The right side of our control cabinet is an opening 800 mm wide and 345 high, and it needs a removable cover. Horizontal rails 80 mm high run above and below it, with their outer faces level with the posts. They take M6 slot nuts anywhere along lines 192.5 mm above and below the opening's middle.

The cover carries two things. Seen from outside, in mm from the middle, a 120 mm fan sits inside at (−200, 60) on M4 screws in a square of 105. A main switch sits at (250, 60), with a 6 mm shaft and M4 screws in a square of 36. It switches 230 V, so a metal cover must be earthed: a lead with an M4 ring terminal reaches the inside at (60, −100).

Air must pass the fan, but fingers must not. Together they weigh well under 1 kg. People will handle the edges. Ten a year, dry room.

A flat sheet is enough: it lies on the frame's rails and carries less than 1 kg. I use 1.5 mm DC01 steel, 798 × 415 mm. It stops 1 mm short of each post and laps 35 mm over each rail. Six 6.6 mm holes, three along each slot line, hold it.

The fan's grille is cut straight into the sheet, which saves a separate guard. Eleven slots 4 mm wide lie 10 mm apart, and their lengths follow a circle of 114 mm. About 4,000 mm² stays open. That is a little under half the fan's own passage, so some flow is given up for safety.

The slots are no wider because a fingertip can dip into a 5 mm slot. ISO 13857 asks for 10 mm from there to the blades, and they turn only about 5 mm behind the sheet's outer face. For 4 mm slots, 2 mm is enough.

The switch gets a 10 mm hole for its shaft and four 4.5 mm holes for its screws. All this is laser cut from one flat blank, with no bends. The cut edges are broken by 0.25 mm because hands meet them, and the sheet is powder coated. Before coating, an M4 stud for the earth lead is welded to the inside at (60, −100), and its thread and flange are masked to stay bare. The program shows the sheet without this stud.

The part in build123d (millimetres):

```python
"""Side panel."""

import math
from functools import cache
from build123d import *

def grid(xs, ys):
    return [(x, y) for x in xs for y in ys]


def both(size):
    return (-size, size)


CLEAR = {3: 3.4, 4: 4.5, 5: 5.5, 6: 6.6, 8: 9, 10: 11}  # ISO 273 medium
SHEET = 1.5
EDGE_BREAK = 0.25  # on cut edges that a hand meets
TABLE = 960
TABLE_T = 15
TABLE_Z = 720
BLOCK = (90, 115, 76)
CASTER_H = 112
CASTER_PLATE_T = 12
FRAME_LOW, FRAME_HIGH = BLOCK[2] + CASTER_H + CASTER_PLATE_T, TABLE_Z - TABLE_T
CELL = 40  # 40-series profile, slot 8
POST, RAIL_H = 2 * CELL, 2 * CELL
RAIL_Z = (FRAME_LOW + RAIL_H / 2, FRAME_HIGH - RAIL_H / 2)
SLOT_Z = (RAIL_Z[0] + CELL / 2, RAIL_Z[1] - CELL / 2)  # the slots next to the opening
MID_Z = sum(RAIL_Z) / 2
OPENING = TABLE - 2 * POST
PANEL_H = SLOT_Z[1] - SLOT_Z[0] + 30  # 15 past each slot line
PANEL_SCREWS = grid((-340, 0, 340), both(SLOT_Z[1] - MID_Z))
VENT_W, VENT_PITCH = 4, 10  # ISO 13857: slots of 4 need 2 to the fan's blades, slots of 5 need 10
FAN_AT, FAN_HOLES = (-200, 60), grid(both(52.5), both(52.5))  # 120 fan
MAIN_SWITCH_AT, MAIN_SWITCH_HOLE, MAIN_SWITCH_HOLES = (250, 60), 10, grid(both(18), both(18))
UP = (0, 0, 1)
RIGHT = (1, 0, 0)
CUT = Mode.SUBTRACT
ON_BASE = (Align.CENTER, Align.CENTER, Align.MIN)


def spot(x, y, z, way=UP, along=None):
    """A place whose z axis points the given way: out of the work, for a hole or a screw."""
    return Plane((x, y, z), x_dir=along, z_dir=way).location


def spots(points, z=0, way=UP, along=RIGHT):
    return [spot(x, y, z, way, along) for x, y in points]


def shifted(points, by):
    return [(x + by[0], y + by[1]) for x, y in points]


def barrel(d, z0, z1, places=(Location(),), mode=Mode.ADD):
    with Locations(*[place * Pos(0, 0, min(z0, z1)) for place in places]):
        Cylinder(d / 2, abs(z1 - z0), align=ON_BASE, mode=mode)


def drill(places, d, depth):
    barrel(d, -depth, 0, places, CUT)


def break_sheet_edges(sheet):
    """Chamfers both sides of each cut, which is a face no wider than the sheet is thick."""
    cuts = [face for face in sheet.faces() if face.area < SHEET * face.outer_wire().length / 2]
    chamfer([edge for face in cuts for edge in face.edges() if edge.length > SHEET + EDGE_BREAK], EDGE_BREAK)


def panel(vents, holes):
    with BuildPart() as sheet:
        with BuildSketch():
            RectangleRounded(OPENING - 2, PANEL_H, 3)
            for x, y, length in vents:
                with Locations((x, y)):
                    SlotOverall(length, VENT_W, mode=CUT)
        extrude(amount=SHEET)
        break_sheet_edges(sheet)
        for points, d in [(PANEL_SCREWS, CLEAR[6]), *holes]:
            drill(spots(points, SHEET), d, SHEET)
    return sheet.part


@cache
def make_side_panel():
    grille = [(FAN_AT[0], FAN_AT[1] + VENT_PITCH * k, 2 * round(math.sqrt(57**2 - (VENT_PITCH * k) ** 2))) for k in range(-5, 6)]
    return panel(grille, [(shifted(FAN_HOLES, FAN_AT) + shifted(MAIN_SWITCH_HOLES, MAIN_SWITCH_AT), CLEAR[4]), ([MAIN_SWITCH_AT], MAIN_SWITCH_HOLE)])


result = make_side_panel()
```
